- Holds the front bearing of a small motor in its aluminium shield and so fixes the shaft endways.
- Datum: the shield's outer face; depths run inward.
- Recess in that face: 36.1 mm across, 4.2 mm deep. Nothing may stand out of the face, which enters a machine's bore.
- Bearing: 19 mm across; its outer ring is 15.2 mm inside and stands 0.2 mm out of the recess floor. It must be clamped by that ring alone.
- Shaft: 7 mm, turning at 3,000 r/min, with a circlip 12 mm across that reaches 0.7 mm out of the bearing's face.
- Three M3 threads in the floor, evenly spaced at radius 13.5, for countersunk screws tightened to 0.5 N m.
- Outward push from the bearing preload: about 25 N.
- 6,000 a year; dusty air.

The 25 N push is slight beside the screws' clamp, 0.5 / (0.2 × 0.003) = 830 N each. The clamp sits outside the bearing, so the plate must be stiff enough not to dish. The recess allows 4 mm of steel between bearing and outer face, and I use all of it. The plate then ends flush and leaves the 0.2 mm nip under its rim.

All its main faces are round, so it is turned from free-cutting bar and then drilled. The outside is 36 mm, with 0.1 mm of play in the recess.

On the inside a counterbore 15.5 mm across and 1.5 mm deep clears the circlip by 0.8 mm endways. It also removes everything that could touch the inner ring or seal, so only the outer ring is pressed. The 7.5 mm shaft hole leaves 0.25 mm all round, narrow enough to hinder dust. Three countersinks of 6.72 mm sink the screw heads.

The model, in build123d:

```python
"""Bearing retainer. A cap in the recess of the shield's outer face; it bears on the bearing's outer ring only."""

from math import cos, radians, sin
from build123d import *

EDGE = 0.3
M3_CLEAR = 3.4
PILOT_H = 2.5
RETAINER_D = 36
SHAFT_HOLE_D, CLIP_ROOM_D, CLIP_ROOM_L = 7.5, 15.5, 1.5
RETAINER_SCREW_R = 13.5
RETAINER_HEAD_D = 6.72
RETAINER_ANGLES = (90, 210, 330)
FRONT_BEARING_Z = 1.5
RETAINER_T = PILOT_H + FRONT_BEARING_Z
UP = (Align.CENTER, Align.CENTER, Align.MIN)


def polar(radius, angle):
    return radius * cos(radians(angle)), radius * sin(radians(angle))


with BuildPart() as retainer:
    Cylinder(RETAINER_D / 2, RETAINER_T, align=UP)
    chamfer(retainer.edges().filter_by(GeomType.CIRCLE), EDGE)
    with Locations((0, 0, RETAINER_T)):
        CounterBoreHole(SHAFT_HOLE_D / 2, CLIP_ROOM_D / 2, CLIP_ROOM_L)
    with Locations(*[Plane((*polar(RETAINER_SCREW_R, angle), 0), z_dir=(0, 0, -1)) for angle in RETAINER_ANGLES]):
        CounterSinkHole(M3_CLEAR / 2, RETAINER_HEAD_D / 2, counter_sink_angle=90)

result = retainer.part
```
